This piece joins a toy drone's propeller to its rotor shaft. Take z = 0 on the top face of the upper bearing, on the shaft's axis.

- Shaft: 1.96 mm steel, ending at z 10.1. Its last 5.5 mm are knurled, 1.94 over the crests.
- Bearing below: leave 0.2 mm of float.
- Shell: a 6 mm hole round the axis, up to z 6.
- Propeller hub: underside at z 8.3, with a hexagonal socket 4.06 across flats that ends at z 15.3 under a 1.2 mm web. A 1.7 × 5 tapping screw comes down through that web.

It carries 12 mN·m at peak in either sense, and 0.5 N of upward thrust, at up to 5,200 rpm. Owners change propellers, so the screw must hold again and again. It is fitted with a hand press, with no setting. 400,000 a year.

Torque in both senses would loosen a screw on half the rotors, so a hexagon takes the torque and the screw only holds the propeller down. I mould the piece in acetal, which grips a knurl, runs well against a bearing and holds a tapped thread.

The body is 4.8 mm across at its foot, about half a millimetre clear of the shell's hole all round. The hexagon above it is 4 mm across flats and 7.2 long, so the propeller seats on its end.

The bore is blind and stops on the shaft's end. Pressing the adapter home sets the 0.2 mm of float by itself. The lower bore fits the 1.96 mm journal and keeps the adapter straight; the upper part is 1.78 mm and bites on the knurl. The steel reaches 2 mm up into the hexagon, past the shoulder where a knock on the propeller would bend it. The screw's pilot, 1.35 mm, goes 4.3 deep and leaves 0.9 mm above the shaft.

The model, in build123d:

```python
"""Propeller adapter. Pressed home on the shaft, whose steel reaches into the propeller's hub. Its hexagon drives the propeller, so no torque reaches the screw. The top face of the upper bearing, the brief's z = 0, is at z = 3 here (TOWER_TOP)"""

import math
from build123d import *

DRAFT = 1
SCREW_L = 5
PILOT_D = 1.35
TOWER_TOP = 3
FLOAT = 0.2  # play between the bearing and the adapter's foot, with the adapter pressed home on the shaft's end
SHAFT_D = 1.96
SHAFT_L = 29
SHAFT_FOOT = -15.9
KNURL_L = 5.5
ADAPTER_D, HEX_AF, HEX_L, KNURL_BORE, LEAD_IN = 4.8, 4, 7.2, 1.78, 0.3
PROP_TOP = 21
RECESS = 1.5
HUB_WEB = 1.2


def tan(degrees):
    return math.tan(math.radians(degrees))


def post(d, start, end, draft=DRAFT):
    """A round post or core pin about z, of diameter d at its end and wider by its draft at its start."""
    wide = d / 2 + abs(end - start) * tan(draft)
    with BuildPart(mode=Mode.PRIVATE) as p:
        with BuildSketch(Plane.XZ):
            Polygon((0, start), (wide, start), (d / 2, end), (0, end), align=None)
        revolve(axis=Axis.Z)
    return p.part


ADAPTER_FOOT, ADAPTER_TOP = TOWER_TOP + FLOAT, PROP_TOP - RECESS - HUB_WEB

shoulder, bore_end = ADAPTER_TOP - HEX_L, SHAFT_FOOT + SHAFT_L
with BuildPart() as p:
    add(post(ADAPTER_D, shoulder, ADAPTER_FOOT, 0.6))
    with BuildSketch(Plane.XY.offset(shoulder)):
        RegularPolygon(HEX_AF / 2, 6, major_radius=False)
    extrude(amount=HEX_L)
    chamfer(p.edges().group_by(Axis.Z)[-1], LEAD_IN)
    with BuildSketch(Plane.XZ):
        journal, grip = SHAFT_D / 2, bore_end - KNURL_L
        Polygon((0, ADAPTER_FOOT), (journal + LEAD_IN, ADAPTER_FOOT), (journal, ADAPTER_FOOT + LEAD_IN), (journal, grip + LEAD_IN),
                (KNURL_BORE / 2, grip + 2 * LEAD_IN), (KNURL_BORE / 2, bore_end), (0, bore_end), align=None)
    revolve(axis=Axis.Z, mode=Mode.SUBTRACT)
    with Locations((0, 0, ADAPTER_TOP)):
        Hole(PILOT_D / 2, SCREW_L - HUB_WEB + 0.5)

result = p.part
```
